A lift rod raises each lower link of a rover's tool hitch, and this lug is where the rod takes hold. The link is a flat bar on edge, 45 mm high and 15 mm thick, and the lug is welded onto its top edge, in line with the rod's fork and 25° askew to the bar. The rod's fork has a 16 mm gap and a 16 mm pin, whose axis lies 46 mm above the bar's middle. A slotted bush of hardened spring steel, 21 mm outside and 14 mm long, is pressed in round the pin; its 17 mm bore lets the link swing out a little when a tool is coupled. Each rod pulls with up to 2.6 kN. Expect dirt and constant small movements. The yearly need is 80.

The bush takes the wear, so the lug itself can be plain S355 plate. I make it 10 mm thick, and the 14 mm bush then stands out by 2 mm on each side. The fork rubs on hardened steel and not on the paint, and the lug can tilt in the 16 mm gap.

The eye has a radius of 18 mm round a 21 mm hole, which leaves 7.5 mm of steel on each side. At 2.6 kN that is 2,600 / (2 x 7.5 x 10) = 17 MPa. From the eye, the flanks widen to a foot 50 mm long. As it stands askew, it crosses the 15 mm edge over about 35 mm, and its ends overhang the bar. The foot lies 23.5 mm below the pin's axis, on the bar's top edge.

Laser cutting gives the outline and the hole in one pass, with the hole 0.5 mm too small, and tumbling breaks the edges. The hole is then reamed to 21 H8, as the laser doesn't hold the 0.03 mm that the bush's seat allows.

The model, in build123d:

```python
"""Lift lug."""

from build123d import *

LINK_W = 45
LUG_RISE = 46
LIFT_LUG_T = 10
SWAY_BUSH = 21
MAX = Align.MAX
MID = Align.CENTER
CUT = Mode.SUBTRACT


def outline(corners):
    """A face through (x, y) or (x, y, corner radius)."""
    with BuildSketch() as shape:
        with BuildLine():
            Polyline([c[:2] for c in corners], close=True)
        make_face()
        for c in corners:
            if len(c) > 2:
                fillet(shape.vertices().sort_by_distance((*c[:2], 0))[0], c[2])
    face = shape.face()
    return face if face.normal_at().Z > 0 else -face


def ear_outline(reach, radius, foot, length=0):
    """A lug whose foot lies on x = -reach and whose eye is at the origin."""
    with BuildSketch() as ear:
        add(outline([(-reach, -foot / 2), (length, -radius), (length, radius), (-reach, foot / 2)]))
        with Locations((length, 0)):
            Circle(radius)
            Rectangle(2 * radius, 2 * radius, align=(MAX, MID), mode=CUT)
        add(outline([(-reach, -foot / 2), (length, -radius), (length, radius), (-reach, foot / 2)]))
    return ear.face()


face = ear_outline(LUG_RISE - LINK_W / 2, 18, 50)
thickness = LIFT_LUG_T
hole = SWAY_BUSH
holes = ((0, 0),)

with BuildPart() as lug:
    with BuildSketch(Plane.XY.offset(-thickness / 2)):
        add(face)
        with Locations(holes):
            Circle(hole / 2, mode=CUT)
    extrude(amount=thickness)

result = lug.part
```
